A sun tracker's panel tilts in this turning platform. Heights are from its underside, on the pan axis; the tilt axis runs along Y at 37.2 mm. A fixed deck lies 0.8 mm below.

Underneath, a 37.8 mm ring and a hub pull up on M2 screws at radius 13.6 mm (58°, 158°, 288°), with a 13 x 1.6 mm pilot. Leads in a 9.5 x 4.8 mm way arrive at 108°, radius 13.5 mm, and are tied here.

The cradle, with its servo, spans Y -15.3 to 17.5 mm and sweeps 10.1 mm below the axis beyond Y 9. Its stop lugs, Y 13.5 to 17.5, reach 16 mm below the axis where they land, 5.25 mm either side of centre, with up to 97 N. A fixed servo horn, 22.2 x 7.2 x 1.6 mm, hangs with its outer face at Y -20.3, second screw 15 mm down; its 7 mm hub reaches in to Y -16.5. A 5.9 mm bush turns at the far end, its flange at Y 25.3. A spring pin 9 mm above the axis, leaning 6° back, pulls 5.5 N. 200 yearly.

Two posts and a disc in one PETG print keep both ends of the tilt axis in line. It prints disc down; the bush's seat is then reamed to 6 mm in a jig, because it must turn freely.

The near post is a 3.3 mm plate with a buttress, 4 mm deep at the foot. The horn sits 1.2 mm deep in its outer face, in a slot that takes the servo's torque.

The far post must pass under the cradle and still reach the bush. It rises at Y 9, steps outward, and ends in a 4 mm thick head from Y 20.9 to 24.9. A saddle of 10.8 mm radius clears the cradle. Its flanks, 10.5 mm apart, are the stops. With 97 N about 16 mm above the disc, the bare foot would see 97 x 16 / 62 = 25 MPa across the layers, which is why a 4 mm spine backs it; with the spine it sees 97 x 16 / 90 = 17 MPa. That load should be tested.

A small post with a bead holds the cable tie beside the way.

CAD program (CadQuery, mm):

```python
"""Turntable, drawn up from its underside. AXIS_Z, TABLE_TOP, BUTTRESS_Z, FAR_KNEE and FAR_NECK are heights over the tracker's foot, which lies TABLE_Z = 38.8 lower."""

import math
import cadquery as cq

AXIS_Z = 76
PLAY = 0.2  # a side, round bought parts in printed pockets
LEAD_IN = 0.4
INSERTS = {"M2": (2, 3), "M2.5": (2.5, 4), "M3": (3, 4)}  # thread, length; the hole is 1 larger than the thread; their knurl is not drawn
HORN_W = 7.2
HORN_T = 1.6
HORN_PITCH = 15
CONE_H = 38
BOSS_D = 7.6
BEARING_T = 5
LIP_T = 1.2
GAP_RING_T = 2
BEARING_Z = CONE_H - LIP_T - BEARING_T
HUB_PILOT_D = 13
HUB_PILOT_H = 1.6
HUB_SCREW_R = 13.6
HUB_SCREW_ANGLES = (40, 140, 270)
WAY_ANGLE, WAY_R, WAY_HUB_R, WAY_W, WAY_L = 108, 18.8, 13.5, 4.8, 9.5
CORE_TURN = WAY_ANGLE - 90  # the hub has its Y toward the way, and its screw angles count from its own X
TIE_POST_R = WAY_R + WAY_W / 2 + PLAY
TIE_POST_T = 2.2
TIE_POST_H = 8
TIE_BEAD = 0.8
TABLE_Z, TABLE_TOP = BEARING_Z + BEARING_T + GAP_RING_T, 47.5
TABLE_D, TABLE_TOP_D = 55, 54
POST_W, POST_IN, POST_OUT = 14, 16.6, 19.9
BUTTRESS_FOOT, BUTTRESS_TOP, BUTTRESS_Z, BUTTRESS_DRAFT = 4, 1, 69.3, 0.75  # behind the near post
HEAD_D, HEAD_RISE, PEAK_H, PEAK_R, PEAK_ANGLE = 21, 1.2, 13.6, 3, 45
GROOVE_W, GROOVE_DEPTH, GROOVE_X = 1.3, 0.8, 6
GROOVE_SPANS = [(-6, -1), (2.5, 7.8)]
GROOVE_ARC = [(-9, 2.4), (-6.7, 3.9), (-4.6, 6.8)]
FAR_W, FAR_IN, FAR_T = 10.5, 9, 3.4
FAR_KNEE, FAR_NECK, FAR_HEAD_D, FAR_HEAD_IN, FAR_HEAD_OUT, SADDLE_R = 55.5, 65.8, 13, 20.9, 24.9, 10.8  # the far post steps out round the cradle, which turns in its saddle
SPINE_W, SPINE_T = 3.6, 4  # behind the far post
BUSH_SEAT = 6
HORN_PROUD, POST_ROOT = 0.4, 0.6
HEAD_LEAN = 6  # of the head's centre of mass from the panel's normal
SPRING_CRANK = 9
SPRING_BOSS_D = 8.4
PIN_X = -SPRING_CRANK * math.sin(math.radians(HEAD_LEAN))
PIN_Z = SPRING_CRANK * math.cos(math.radians(HEAD_LEAN))


def insert_r(size):
    return (INSERTS[size][0] + 1) / 2


def polar(r, angle, z=0):
    return (r * math.cos(math.radians(angle)), r * math.sin(math.radians(angle)), z)


def across(y):
    """A workplane square to the tilt axis at y; it shows X and Z, and faces the near side."""
    return cq.Workplane("XZ", origin=(0, y, 0))


def mouth(y, d):
    """Lead-in at the mouth of a hole on the tilt axis; the hole opens toward +Y at y."""
    return cq.Solid.makeCone(d / 2, d / 2 + LEAD_IN, LEAD_IN, cq.Vector(0, y - LEAD_IN, axis), cq.Vector(0, 1, 0))


top, axis, knee = TABLE_TOP - TABLE_Z, AXIS_Z - TABLE_Z, FAR_KNEE - TABLE_Z
neck, horn_floor = FAR_NECK - TABLE_Z, -POST_OUT - HORN_PROUD + HORN_T
peak = axis + PEAK_H + PEAK_R * (1 / math.sin(math.radians(PEAK_ANGLE)) - 1)

table = cq.Workplane(obj=cq.Solid.makeCone(TABLE_D / 2, TABLE_TOP_D / 2, top))
table = table.faces("<Z").edges().chamfer(LEAD_IN)
table = table.faces(">Z").edges().fillet(LEAD_IN)

# near post: a round head, with the post's point standing over it
shoulder = peak - POST_W / 2 / math.tan(math.radians(PEAK_ANGLE))
near = (
    across(-POST_IN)
    .polyline([(-POST_W / 2, top), (POST_W / 2, top), (POST_W / 2, shoulder), (0, peak), (-POST_W / 2, shoulder)])
    .close()
    .extrude(POST_OUT - POST_IN)
    .edges(">Z")
    .fillet(PEAK_R)
)
near = near.union(across(-POST_IN).moveTo(0, axis + HEAD_RISE).circle(HEAD_D / 2).extrude(POST_OUT - POST_IN))
near = near.faces("<Y").edges("not <Z").chamfer(PLAY)
table = table.union(near)
for low, high in GROOVE_SPANS:
    table = table.cut(
        across(-POST_OUT)
        .moveTo(GROOVE_X, axis + (low + high) / 2)
        .slot2D(high - low, GROOVE_W, 90)
        .extrude(-GROOVE_DEPTH)
    )
start, middle, end = [(x, axis + z) for x, z in GROOVE_ARC]
table = table.cut(
    across(-POST_OUT).moveTo(*start).threePointArc(middle, end).offset2D(GROOVE_W / 2).extrude(-GROOVE_DEPTH)
)
sections = []
for z, depth in ((top, BUTTRESS_FOOT), (BUTTRESS_Z - TABLE_Z, BUTTRESS_TOP)):  # buttress
    crest = POST_W / 2 - BUTTRESS_DRAFT * depth
    sections.append(
        cq.Wire.makePolygon(
            [
                cq.Vector(-POST_W / 2, -POST_IN, z),
                cq.Vector(POST_W / 2, -POST_IN, z),
                cq.Vector(crest, depth - POST_IN, z),
                cq.Vector(-crest, depth - POST_IN, z),
            ],
            close=True,
        )
    )
table = table.union(cq.Workplane(obj=cq.Solid.makeLoft(sections, True)))

# far post
back = FAR_IN + FAR_T
far = (
    cq.Workplane("YZ")
    .polyline([(FAR_IN, top), (back, top), (back, knee), (FAR_HEAD_OUT, neck), (FAR_HEAD_OUT, axis), (FAR_IN, axis)])
    .close()
    .extrude(FAR_W / 2, both=True)
)
far = far.cut(across(FAR_HEAD_IN).moveTo(0, axis).circle(SADDLE_R).extrude(FAR_HEAD_IN - FAR_IN))
spine = (
    cq.Workplane("XY", origin=(0, 0, top))
    .polyline([(-FAR_W / 2, back), (FAR_W / 2, back), (SPINE_W / 2, back + SPINE_T), (-SPINE_W / 2, back + SPINE_T)])
    .close()
    .extrude(knee + SPINE_T - top)
)
far_head = across(FAR_HEAD_OUT).moveTo(0, axis).circle(FAR_HEAD_D / 2).extrude(FAR_HEAD_OUT - FAR_HEAD_IN)
spring_boss = (
    across(FAR_HEAD_OUT)
    .moveTo(PIN_X / 2, axis + PIN_Z / 2)
    .slot2D(SPRING_CRANK + SPRING_BOSS_D, SPRING_BOSS_D, 90 + HEAD_LEAN)
    .extrude(FAR_HEAD_OUT - FAR_HEAD_IN)
)
table = table.union(far).union(spine).union(far_head).union(spring_boss)
table = (
    table.edges()
    .filter(lambda e: e.geomType() == "LINE" and abs(e.Center().z - top) < 0.01)
    .fillet(POST_ROOT)
)
table = (
    table.cut(across(FAR_HEAD_OUT).moveTo(0, axis).circle(BUSH_SEAT / 2).extrude(FAR_HEAD_OUT - FAR_HEAD_IN))
    .cut(across(FAR_HEAD_OUT).moveTo(PIN_X, axis + PIN_Z).circle(insert_r("M3")).extrude(FAR_HEAD_OUT - FAR_HEAD_IN))
    .cut(mouth(FAR_HEAD_OUT, BUSH_SEAT))
)

# seat of the tilt horn, with holes for its hub and for its lower screw's insert
horn_hole_depth = 2 * INSERTS["M2.5"][1]
table = (
    table.cut(
        across(horn_floor)
        .moveTo(0, axis - HORN_PITCH / 2)
        .slot2D(HORN_PITCH + HORN_W + 2 * PLAY, HORN_W + 2 * PLAY, 90)
        .extrude(HORN_T)
    )
    .cut(across(horn_floor).moveTo(0, axis).circle(HORN_W / 2 + PLAY).extrude(-horn_hole_depth))
    .cut(across(horn_floor).moveTo(0, axis - HORN_PITCH).circle(insert_r("M2.5")).extrude(-horn_hole_depth))
    .cut(mouth(-POST_IN, HORN_W + 2 * PLAY))
)

# seat of the hub's pilot, three inserts and the cable way
table = table.cut(cq.Workplane("XY").circle(HUB_PILOT_D / 2 + PLAY).extrude(HUB_PILOT_H + 2 * PLAY))
table = table.cut(
    cq.Workplane("XY")
    .pushPoints([polar(HUB_SCREW_R, angle + CORE_TURN) for angle in HUB_SCREW_ANGLES])
    .circle(insert_r("M2"))
    .extrude(INSERTS["M2"][1] + 1.2)
)
table = table.faces("<Z").edges().filter(lambda e: e.radius() < HUB_PILOT_D).chamfer(LEAD_IN)
sections = []
for z, r, flare in ((0, WAY_HUB_R, 2 * LEAD_IN), (2 * LEAD_IN, WAY_HUB_R, 0), (top - 2 * LEAD_IN, WAY_R, 0), (top, WAY_R, PLAY)):
    section = cq.Workplane("XY", origin=polar(r, WAY_ANGLE, z)).slot2D(WAY_L + flare, WAY_W + flare, WAY_ANGLE + 90)
    sections.append(section.val())
table = table.cut(cq.Workplane(obj=cq.Solid.makeLoft(sections, True)))

# the leads are tied to a post beside the way; its bead keeps the tie on
face, rear, tip = TIE_POST_R, TIE_POST_R + TIE_POST_T, top + TIE_POST_H
post = (
    cq.Workplane("XZ")
    .polyline([(face, top), (rear, top), (rear, tip - 2 * TIE_BEAD), (rear + TIE_BEAD, tip - TIE_BEAD), (rear + TIE_BEAD, tip), (face, tip)])
    .close()
    .extrude(BOSS_D / 2, both=True)
    .edges("|Y and <X")
    .edges(">Z")
    .fillet(TIE_BEAD)
    .rotate((0, 0, 0), (0, 0, 1), WAY_ANGLE)
)
table = table.union(post)

result = table
```
